- Tyre for the driven wheel of a cat toy car; one shape for left and right. 400,000 a year.
- Datum: on the axle at the car's middle, z outward; mm.
- Axle height: 19 above the floor.
- Hub: domed, radius 15.8 at z 23, falling to 6.2 at z 29.9; flat inner face z 22.6. A round well of radius 7 rises through the middle to z 31.5.
- Cap over the well: edge radius 7.1, top edge z 32.9. The tyre should meet it without a step.
- Car's side: z 20, not to be touched.
- Load: 30 N down when a hand leans on the car; drive torque up to 15 mN·m.
- It must grip smooth floors, and go on and stay on without glue.

Grip without glue suggests a soft rubber that holds itself on by stretch. Silicone is compression moulded with its inside 2.5 % smaller than the hub. A lip 1.6 mm thick reaches in to radius 14 behind the hub's inner face, so the tyre can't walk off. Peak torque pulls at the tread with only 15/19 = 0.8 N.

The axle's height fixes the diameter at 38 mm on the hub. A tyre moulded at 38 mm misses this: as its inside goes from radius 15.4 to 15.8, the tread moves out to √(19² + 15.8² − 15.4²) = 19.3, and the axle rides 0.3 mm too high. So the tread is moulded at 37.3 mm, with the dome narrowed by the same share, and on the hub it comes to radius √(18.67² + 15.8² − 15.4²) = 19.0. The tread is widest at z 23, right over the hub's edge, and rounds off inward to z 21, which leaves 1 mm to the car's side.

Outward the tyre domes over the whole hub to a 14.4 mm hole, where it ends level with the cap's edge. It is about 3.2 mm thick over the dome and 3.3 mm at the tread.

Twenty swept flutes, 0.4 mm deep, run over the dome. They fade out toward the tread, so the line that touches the floor stays whole.

The model, in FreeCAD:

```python
"""Tyre."""

import math
import FreeCAD as App
import Part
from FreeCAD import Vector

TYRE_R = 19
TYRE_IN, TREAD, TYRE_DOME, TYRE_FULL = 21, 23, 10.5, 2.2  # inner face, widest line, height and fullness of the dome
FLUTES, FLUTE_DEEP, FLUTE_SWEEP, FLUTE_FROM = 20, 0.4, 26, 8.5
TYRE_T = 3.2
TYRE_LIP_R = 14
TYRE_STRETCH = 0.025
MOULD_R = math.sqrt(TYRE_R**2 - (TYRE_R - TYRE_T)**2 * (1 - (1 - TYRE_STRETCH)**2))  # the tread as moulded; stretched over the hub it grows to TYRE_R
HUB_IN = 22.6
CAP_R = 7.2


def polar(radius, degrees):
    return radius * math.cos(math.radians(degrees)), radius * math.sin(math.radians(degrees))


def dome(turn, depth=0.0):
    """Radius and z on the tyre's dome, from the tread (0) to the axis (90 degrees), at a depth under it."""
    c, s = polar(1, turn)
    return (TYRE_R - depth) * abs(c) ** (2 / TYRE_FULL), TREAD + (TYRE_DOME - depth) * abs(s) ** (2 / TYRE_FULL)


def dome_to(radius, depth=0.0, count=8):
    """Points on the dome from the tread in to this radius."""
    last = math.degrees(math.acos((radius / (TYRE_R - depth)) ** (TYRE_FULL / 2)))
    return [dome(last * k / count, depth) for k in range(count + 1)]


def under_dome(depth, radius, low, tight=0.0):
    """The solid below the dome at this depth, flat inside the radius, down to z = low; tight is the share by which it is narrower."""
    points = [Vector(r * (1 - tight), 0, z) for r, z in dome_to(radius, depth)]
    curve = Part.BSplineCurve()
    curve.interpolate(points)
    sides = Part.makePolygon([
        points[-1],
        Vector(0, 0, points[-1].z),
        Vector(0, 0, low),
        Vector(points[0].x + 0.02, 0, low),
        points[0],
    ])
    profile = Part.Face(Part.Wire([curve.toShape()] + sides.Edges))
    return profile.revolve(Vector(0, 0, 0), Vector(0, 0, 1), 360)


def fluted_ring(radius, z):
    """A line round the dome as moulded, waved by the swept flutes, which fade out toward the cap and the tread; radius is that on the hub."""
    along = min(max((radius - FLUTE_FROM) / (TYRE_R - FLUTE_FROM), 0), 1)
    deep = FLUTE_DEEP * math.sin(math.pi * along**2.2) ** 0.8 if z > TREAD and 0 < along < 1 else 0
    sweep = -FLUTE_SWEEP * (0.7 * along**1.6 + 0.3 * min(max(1 - (z - TREAD) / TYRE_DOME, 0), 1))
    lean = 90 * (z - TREAD) / TYRE_DOME
    points = []
    for k in range(4 * FLUTES):
        sunk = deep * (1 - math.cos(k * math.pi / 2)) / 2
        dr, dz = polar(sunk, lean)
        x, y = polar(radius * MOULD_R / TYRE_R - dr, sweep + 90 * k / FLUTES)
        points.append(Vector(x, y, z - dz))
    curve = Part.BSplineCurve()
    curve.interpolate(Points=points, PeriodicFlag=True, Parameters=[float(k) for k in range(len(points) + 1)])
    return Part.Wire([curve.toShape()])


round_r = TREAD - TYRE_IN
shoulder = [(TYRE_R - round_r + r, TREAD + z) for r, z in (polar(round_r, a) for a in (-90, -60, -30))]
rings = [fluted_ring(r, z) for r, z in shoulder + dome_to(CAP_R - 1, count=14)]
tyre = Part.makeLoft(rings, True, False, False, 8)
tyre = tyre.cut(under_dome(TYRE_T, CAP_R - 1, HUB_IN, TYRE_STRETCH))
tyre = tyre.cut(Part.makeCylinder(TYRE_LIP_R, TREAD - TYRE_IN + 1, Vector(0, 0, TYRE_IN - 1)))
tyre = tyre.cut(Part.makeCylinder(CAP_R, 40 - TYRE_IN + 1, Vector(0, 0, TYRE_IN - 1)))

result = tyre
Part.show(result)
```
